This cover closes the side of a worm gearbox, carries one output bearing and can itself be bolted to the customer's machine. Measure z outward from the wheel's middle plane.

- Casing: bore 112 H7, joint face at z = 40, eight M6 threads on a 124 mm circle starting at 22.5°. A recess 138 mm across surrounds the joint.
- Output bearing: 45 x 75 x 16, inner face at z = 30, with a 0.5 mm shim behind it and 0.05 mm of play.
- Lip seal 45 x 65 x 8 on the hub, which ends at z = 56.
- Machine: face at z = 53, 80 mm spigot 3 mm long, eight M8 threads on 95 mm starting at 0°.

The bearing brings 5.2 kN radially. Mounted by this face, the cover passes on 184 Nm. Oil inside, hosing outside. 6,000 a year.

Three fits must share one axis: the casing spigot, the bearing seat and the machine spigot. I die cast the cover in A380 and turn it on both sides.

The spigot is 111.96 mm across and 10 mm long. Its groove leaves 1.55 mm for a 2 mm O-ring, a squeeze of about a fifth. The bearing bore runs to z = 46.55, which leaves room for shim and play, and the seal's bore follows it.

The M8 threads are 14 mm deep. Their drilled holes end near z = 35, and bosses behind them reach back to z = 31, so no hole opens into the oil. The rim is 5 mm thick under the M6 screws. At full torque each screw's share is 184 / 0.062 / 8 = 370 N. Pockets beside each M8 thread in the mounting face keep the walls even for casting.

CAD program (CadQuery, mm):

```python
"""Output cover."""

import cadquery as cq
from math import copysign, cos, radians, sin, tan

DRAFT = 1.5
POCKET_DRAFT = 3
FACE_DRAFT = 0.6
STOCK = 0.6
EDGE = 0.5
WALL = 4.5
SLIP = 0.04
SNUG = 0.02
LEAD_IN = 20
JACKET_LEAD = 1
PITCH = {3: 0.5, 4: 0.7, 5: 0.8, 6: 1, 8: 1.25, 10: 1, 20: 1.5}
CORE = {3: 2.5, 4: 3.3, 5: 4.2, 6: 5, 8: 6.8, 10: 9, 20: 18.5}
CLEAR = {3: 3.4, 4: 4.5, 5: 5.5, 6: 6.6, 8: 9}
OUT_BEARING_D, OUT_BEARING_W = 75, 16
OUT_SEAL_D = 65
OUT_SHIM_W = 0.5
CORD_GROOVE_W = 2.65
CORD_GROOVE_DEPTH = 1.55
RIB_W = 3
DRUM_D = 121
DRUM_BORE = 112
FACE_WEB_W = 11
FACE_Z, SPIGOT_Z, SPIGOT_D, FACE_CIRCLE, FACE_THREAD = 53, 56, 80, 95, 14
LOBE_R, LOBE_ANGLE, VALLEY_R, VALLEY_ANGLE, PIP_D = 55.5, 6, 47.5, 17, 8.5
LOBE_POCKET = [(41.5, 6.5), (48.5, 6.5), (42.7, 13.5), (39.7, 13.5)]
ARC_R, ARC_W, ARC_SPAN, ARC_FLOOR = 36.2, 2.6, 82, 49.5
BUTTON_D, BUTTON_DIP_D, BUTTON_DIP = 16.5, 9, 4
OUT_BEARING_Z = 30
SIDE_WALL_Z = 40.5
FACE_BOSS_D = 15
COVER_SEAT_Z, COVER_RING_Z, COVER_TOP_Z, COVER_D, COVER_CIRCLE, COVER_ROOM_D = 40, 43, 45, 136, 124, 138
WING_TIP, WING_ROOT, WING_CORNER = 28.5, 34.5, 4
COVER_CORD_Z = 34
END_PLAY = 0.1
OUT_FLOOR = OUT_BEARING_Z + OUT_BEARING_W + OUT_SHIM_W + END_PLAY / 2


def polar(d, angles):
    return [(d / 2 * cos(radians(a)), d / 2 * sin(radians(a))) for a in angles]


def circle_of(d, count, start=0):
    return polar(d, [start + 360 * k / count for k in range(count)])


FACE_HOLES, COVER_HOLES = circle_of(FACE_CIRCLE, 8), circle_of(COVER_CIRCLE, 8, 22.5)


def spigot(d, tip, root, face_d):
    """Outline of a chamfered spigot and the face round it."""
    return [(d - 2 * EDGE, tip), (d, tip + copysign(EDGE, root - tip)), (d, root), (face_d, root)]


def seat(d, mouth, floor):
    """Outline of a chamfered bore."""
    return [(d + 2 * EDGE, mouth), (d, mouth + copysign(EDGE, floor - mouth)), (d, floor)]


def lead_in(d, mouth, floor, length):
    """Outline of a bore that takes rubber, with a shallow cone at its mouth."""
    return [(d + 2 * lean(length, LEAD_IN), mouth), (d, mouth + copysign(length, floor - mouth)), (d, floor)]


def lean(depth, draft=FACE_DRAFT):
    """How far a drafted face falls away at this depth from the die's parting."""
    return abs(depth) * tan(radians(draft))


SIDE_SPIGOT = spigot(SPIGOT_D - SNUG, SPIGOT_Z, FACE_Z, DRUM_D)
SIDE_SEAT = [*seat(OUT_BEARING_D, OUT_BEARING_Z, OUT_FLOOR), (OUT_SEAL_D, OUT_FLOOR), (OUT_SEAL_D, SPIGOT_Z - STOCK)]
SEAL_LEAD = lead_in(OUT_SEAL_D, SPIGOT_Z, FACE_Z, JACKET_LEAD)
COVER_SPIGOT = spigot(DRUM_BORE - SLIP, OUT_BEARING_Z, COVER_SEAT_Z, COVER_ROOM_D)


def revolved(outline):
    """Revolves (diameter, z) points about z."""
    points = [(d / 2, z) for d, z in outline]
    return cq.Workplane("XZ").polyline(points).close().revolve(360, (0, 0), (0, 1))


def turned(outline):
    """All that lies between an outline and the axis."""
    return revolved([(0, outline[0][1]), *outline, (0, outline[-1][1])])


def facing(outline):
    """The casting's stock on a spigot and its face."""
    tip, (face_d, root) = outline[0][1], outline[-1]
    beyond = tip + copysign(2 * STOCK, tip - root)
    return turned([*outline, (face_d, beyond)])


def boss(d, start, end, draft=DRAFT, places=((0, 0),)):
    """Round bosses, d across at z = start, narrowing to a square end."""
    cone = cq.Solid.makeCone(
        d / 2, d / 2 - lean(end - start, draft), abs(end - start),
        cq.Vector(0, 0, start), cq.Vector(0, 0, copysign(1, end - start)),
    )
    return cq.Workplane("XY").pushPoints(list(places)).eachpoint(lambda loc: cone.moved(loc))


def around(tool, count):
    """Copies of a tool, evenly spread about z."""
    copies = [tool.rotate((0, 0, 0), (0, 0, 1), 360 * k / count).val() for k in range(count)]
    return cq.Workplane("XY").newObject(copies)


def arc_slot(r, w, span, z):
    """Outline of a round-ended slot that follows an arc about z."""
    a = span / 2
    (x0, y0), (x1, y1) = polar(2 * r - w, [a]) + polar(2 * r + w, [a])
    cap_x = r * cos(radians(a)) - w / 2 * sin(radians(a))
    cap_y = r * sin(radians(a)) + w / 2 * cos(radians(a))
    return (
        cq.Workplane("XY", origin=(0, 0, z))
        .moveTo(x1, -y1)
        .threePointArc((r + w / 2, 0), (x1, y1))
        .threePointArc((cap_x, cap_y), (x0, y0))
        .threePointArc((r - w / 2, 0), (x0, -y0))
        .threePointArc((cap_x, -cap_y), (x1, -y1))
        .close()
        .val()
    )


def drilled(d, depth, points, z):
    return cq.Workplane("XY", origin=(0, 0, z)).pushPoints(points).circle(d / 2).extrude(-depth)


def drill_depth(m, thread):
    return thread + 3 * PITCH[m]


def side_wall():
    """The bearing wall with its lobed mounting face, as cast on both cover and casing."""
    face_top = FACE_Z + STOCK
    spigot_top = SPIGOT_Z + STOCK

    # an octagon makes the valleys, and the lobes run into it
    valley_flat = VALLEY_R * cos(radians(22.5 - VALLEY_ANGLE))
    valleys = (
        cq.Workplane("XY", origin=(0, 0, COVER_RING_Z))
        .polygon(8, 2 * valley_flat / cos(radians(22.5)))
        .extrude(face_top - COVER_RING_Z, taper=DRAFT)
    )
    (tip_x, tip_y), (valley_x, valley_y) = polar(2 * LOBE_R, [LOBE_ANGLE]) + polar(2 * VALLEY_R, [VALLEY_ANGLE])
    root_x, root_y = valley_x + (valley_x - tip_x) / 2, valley_y + (valley_y - tip_y) / 2
    lobe = (
        cq.Workplane("XY", origin=(0, 0, COVER_RING_Z))
        .polyline([(root_x, -root_y), (tip_x, -tip_y), (tip_x, tip_y), (root_x, root_y)])
        .close()
        .extrude(face_top - COVER_RING_Z, taper=DRAFT)
    )

    pocket_outline = cq.Sketch().polygon([*LOBE_POCKET, LOBE_POCKET[0]]).vertices().fillet(1)
    pockets = (
        cq.Workplane("XY", origin=(0, 0, face_top))
        .placeSketch(pocket_outline)
        .extrude(COVER_TOP_Z + 1 - face_top, taper=POCKET_DRAFT)
        .mirror("XZ", union=True)
    )

    arc_floor_w = ARC_W - 2 * lean(spigot_top - ARC_FLOOR, POCKET_DRAFT)
    arc_pocket = cq.Workplane(
        obj=cq.Solid.makeLoft(
            [arc_slot(ARC_R, ARC_W, ARC_SPAN, spigot_top), arc_slot(ARC_R, arc_floor_w, ARC_SPAN, ARC_FLOOR)],
            True,
        )
    )

    rib = (
        cq.Workplane("XY", origin=(DRUM_BORE / 2 - RIB_W, 0, SIDE_WALL_Z))
        .rect(WALL, FACE_WEB_W)
        .extrude(OUT_BEARING_Z + 1 - SIDE_WALL_Z, taper=DRAFT)
    )
    pilot_end = FACE_Z - drill_depth(8, FACE_THREAD) + STOCK

    return (
        boss(DRUM_BORE, SIDE_WALL_Z, COVER_RING_Z)
        .union(valleys)
        .union(around(lobe, 8))
        .union(boss(PIP_D, COVER_RING_Z, face_top, places=circle_of(FACE_CIRCLE, 8, 22.5)))
        .cut(around(pockets, 8))
        .union(boss(SPIGOT_D + 2 * STOCK, FACE_Z, spigot_top))
        .cut(around(arc_pocket, 4))
        .union(boss(OUT_BEARING_D + 2 * WALL, SIDE_WALL_Z, OUT_BEARING_Z))
        .union(around(rib, 8))
        .union(boss(FACE_BOSS_D, SIDE_WALL_Z, OUT_BEARING_Z + 1, places=FACE_HOLES))
        .cut(boss(CORE[8] - STOCK, face_top, pilot_end, places=FACE_HOLES))
        .cut(boss(OUT_BEARING_D - 2 * STOCK, OUT_BEARING_Z, OUT_FLOOR - STOCK))
        .cut(boss(OUT_SEAL_D - 2 * STOCK, COVER_TOP_Z, spigot_top))
    )


def output_cover_casting():
    wing_outline = (
        cq.Sketch()
        .polygon([
            (SPIGOT_D / 2, -WING_ROOT), (COVER_D / 2, -WING_TIP), (COVER_D, 0),
            (COVER_D / 2, WING_TIP), (SPIGOT_D / 2, WING_ROOT), (SPIGOT_D / 2, -WING_ROOT),
        ])
        .circle(COVER_D / 2, mode="i")
        .clean()
        .vertices(cq.selectors.BoxSelector((50, -40, -1), (65, 40, 1)))
        .fillet(WING_CORNER)
    )
    wing = (
        cq.Workplane("XY", origin=(0, 0, COVER_SEAT_Z - STOCK))
        .placeSketch(wing_outline)
        .extrude(COVER_TOP_Z - COVER_SEAT_Z + STOCK, taper=DRAFT)
    )
    button = polar(FACE_CIRCLE, [-22.5])
    return (
        boss(DRUM_D, COVER_SEAT_Z - STOCK, COVER_RING_Z)
        .union(around(wing, 4))
        .union(boss(DRUM_BORE + 2 * STOCK, COVER_SEAT_Z - STOCK, OUT_BEARING_Z - STOCK))
        .cut(boss(DRUM_BORE - 2 * WALL, OUT_BEARING_Z - STOCK, COVER_RING_Z))
        .union(side_wall())
        .union(boss(BUTTON_D, COVER_RING_Z, FACE_Z + STOCK, places=button))
        .cut(boss(BUTTON_DIP_D, FACE_Z + STOCK, FACE_Z - BUTTON_DIP, POCKET_DRAFT, button))
    )


cord_groove = revolved([
    (DRUM_BORE - 2 * CORD_GROOVE_DEPTH, COVER_CORD_Z),
    (DRUM_BORE, COVER_CORD_Z),
    (DRUM_BORE, COVER_CORD_Z + CORD_GROOVE_W),
    (DRUM_BORE - 2 * CORD_GROOVE_DEPTH, COVER_CORD_Z + CORD_GROOVE_W),
])

result = (
    output_cover_casting()
    .cut(facing(COVER_SPIGOT))
    .cut(cord_groove)
    .cut(facing(SIDE_SPIGOT))
    .cut(turned(SIDE_SEAT))
    .cut(turned(SEAL_LEAD))
    .cut(drilled(8, FACE_THREAD, FACE_HOLES, FACE_Z))
    .cut(drilled(CORE[8], drill_depth(8, FACE_THREAD), FACE_HOLES, FACE_Z))
    .cut(drilled(CLEAR[6], COVER_TOP_Z - COVER_SEAT_Z, COVER_HOLES, COVER_TOP_Z))
)
```
